The rover's body is a square-bar frame that needs a cover at its front and the same at its rear. Heights are from the floor, widths from the rover's middle line.

The frame offers M3 threads in its posts at ±117 mm, 147 mm up, and in its top rail at ±88 mm, 300 mm up. They may be 0.5 mm out of place. The side covers' inner faces stand at ±122 mm, and the roof sheet's underside is at 305 mm. At the front, switch leads pass beneath the cover at up to 92 mm. At the rear, the cover comes off at each battery change.

It keeps out dust and takes knocks from hands and furniture, but carries no load. It is seen, so it should look finished. Two a year.

A cover with no load and four fixing points needs no folds. I cut it flat by laser from 1.5 mm 5052, deburr the outline on both faces, because hands will hold it at every battery change, and paint it.

It is 243.5 mm wide, which leaves 0.25 mm to each side cover. It reaches from 95 mm to 305 mm, so its top lies level with the roof's underside and its foot clears the switch leads by 3 mm.

The four holes are 4 mm for M3 screws, which allows the frame's 0.5 mm error. The same outline and holes suit both ends, so one drawing and one cutting file cover front and rear.

The part in FreeCAD (millimetres):

```python
"""End panel, drawn lying flat: x runs across the rover from its middle line, y is the height from the floor."""

import FreeCAD as App
import Part
from FreeCAD import Vector

SIDES = (-1, 1)
PLATE_Y = 123
POST = 10
FRAME_HOLE = 4
POST_SHIM = (12, 24, 1)  # width, height and thickness of the shim between each post of the frame and the rover's side plate, whose inner face is at PLATE_Y
FRAME_Y = PLATE_Y - POST_SHIM[2]
FRAME_TOP = 305
SHELF_Z = 158
POST_Y = FRAME_Y - POST / 2
RAIL_Z = (SHELF_Z - POST / 2, FRAME_TOP - POST / 2)
END_SCREW_Y = 88
END_SCREW_Z = 147
PANEL_T = 1.5
PANEL_R = 1.5
END_PANEL_FOOT = 95
END_PANEL_HOLES = [(s * y, z) for s in SIDES for y, z in ((POST_Y, END_SCREW_Z), (END_SCREW_Y, RAIL_Z[1]))]
middle = 0
width = 2 * FRAME_Y - 0.5
foot = END_PANEL_FOOT
holes = END_PANEL_HOLES

sheet = Part.makeBox(width, FRAME_TOP - foot, PANEL_T, Vector(middle - width / 2, foot, 0))
corners = [e for e in sheet.Edges if e.BoundBox.ZLength > PANEL_T / 2]
sheet = sheet.makeFillet(PANEL_R, corners)
sheet = sheet.cut([Part.makeCylinder(FRAME_HOLE / 2, PANEL_T + 2, Vector(x, y, -1)) for x, y in holes])

result = sheet
Part.show(result)
```
